- Carries the axle of a robot's drive wheel, so that the reducer behind it takes no bending.
- Datum: the reducer's output face; distances run outward along the axle.
- Reducer: 50 mm pilot, 3 mm high; four M5 threads, 10 mm deep, on a 70 mm circle.
- A swing arm of 5 mm plate lies on the housing's outer side. The same M5 x 20 screws pass through arm and housing.
- Axle: a 24 mm socket turns inside up to 32 mm; its bearing shoulder is at 33 mm.
- Two 6002 bearings (15 x 32 x 9) with 8 mm spacers between them, kept by a DIN 472 circlip.
- Wheel: centre plane at 62 mm; its web begins at 65 mm.
- Wheel load up to 270 N upward.
- Splashed floors, 1200 a year.

Both bearings must line up with each other and with the reducer's pilot. They share one straight 32 mm seat, bored from the outer end to a light press fit, instead of two separate ones. A shoulder at 33 mm locates the inner bearing, and a circlip groove at 59 mm keeps the outer one. The housing ends at 63 mm, 2 mm short of the wheel's web.

The outer ring stands still, so aluminium is hard enough for the seat, and it keeps the sprung drive light. The body is 44 mm across, a 6 mm wall round the bearings. At the flange, 270 N on a 54 mm lever stresses it to only about 2 MPa.

The 82 mm flange is 8 mm thick: with the 5 mm arm, an M5 x 20 screw still has 7 mm in the reducer. The inner bore of 27 mm clears the turning socket by 1.5 mm.

It is turned in two chuckings, drilled in a jig and anodised with the seats masked.

CAD program (FreeCAD, mm):

```python
"""Bearing housing. From the reducer's face outward: pilot recess, flange, and one seat for both bearings."""

import FreeCAD as App
import Part
from FreeCAD import Vector

SIDES = (1, -1)  # left, right
CLEAR = {3: 3.4, 4: 4.5, 5: 5.5, 6: 6.6, 8: 9}  # clearance holes, ISO 273
LEAD_IN = 0.5
FRAME_PILOT = 50
FRAME_PCD = 70
REDUCER_X = 148
BEARING = (15, 32, 9)  # 6002
SPACER_L = 8
BEARING_SEAT = BEARING[1] - 0.02  # N7
BEARING_X = [181 + k * (BEARING[2] + SPACER_L) for k in range(2)]
CIRCLIP_X = BEARING_X[1] + BEARING[2]
CIRCLIP_GROOVE = (33.7, 1.3)  # DIN 472
HOUSING_FLANGE, HOUSING_FLANGE_T, HOUSING_D, HOUSING_BORE, HOUSING_END = 82, 8, 44, 27, 211
HOUSING_RECESS = (FRAME_PILOT + 0.04, 3.5)


def turned(outline):
    """A piece of revolution about Z, from (diameter, z) corners."""
    points = [Vector(d / 2, 0, z) for d, z in outline]
    profile = Part.Face(Part.makePolygon(points + points[:1]))
    return Part.makeSolid(profile.revolve(Vector(0, 0, 0), Vector(0, 0, 1), 360))


FLANGE_HOLES = [(s * FRAME_PCD / 8 ** 0.5, t * FRAME_PCD / 8 ** 0.5) for s in SIDES for t in SIDES]

seat, groove, end = BEARING_X[0] - REDUCER_X, CIRCLIP_X - REDUCER_X, HOUSING_END - REDUCER_X
(recess, deep), (groove_d, groove_w), c = HOUSING_RECESS, CIRCLIP_GROOVE, LEAD_IN
housing = turned([(recess + 2 * c, 0), (HOUSING_FLANGE - 2 * c, 0), (HOUSING_FLANGE, c), (HOUSING_FLANGE, HOUSING_FLANGE_T - c), (HOUSING_FLANGE - 2 * c, HOUSING_FLANGE_T),
                  (HOUSING_D, HOUSING_FLANGE_T), (HOUSING_D, end - c), (HOUSING_D - 2 * c, end), (BEARING_SEAT + 2 * c, end), (BEARING_SEAT, end - c),
                  (BEARING_SEAT, groove + groove_w), (groove_d, groove + groove_w), (groove_d, groove), (BEARING_SEAT, groove), (BEARING_SEAT, seat),
                  (HOUSING_BORE, seat), (HOUSING_BORE, deep), (recess, deep), (recess, c)])
housing = housing.cut([Part.makeCylinder(CLEAR[5] / 2, HOUSING_FLANGE_T + 2, Vector(x, y, -1)) for x, y in FLANGE_HOLES])

result = housing
Part.show(result)
```
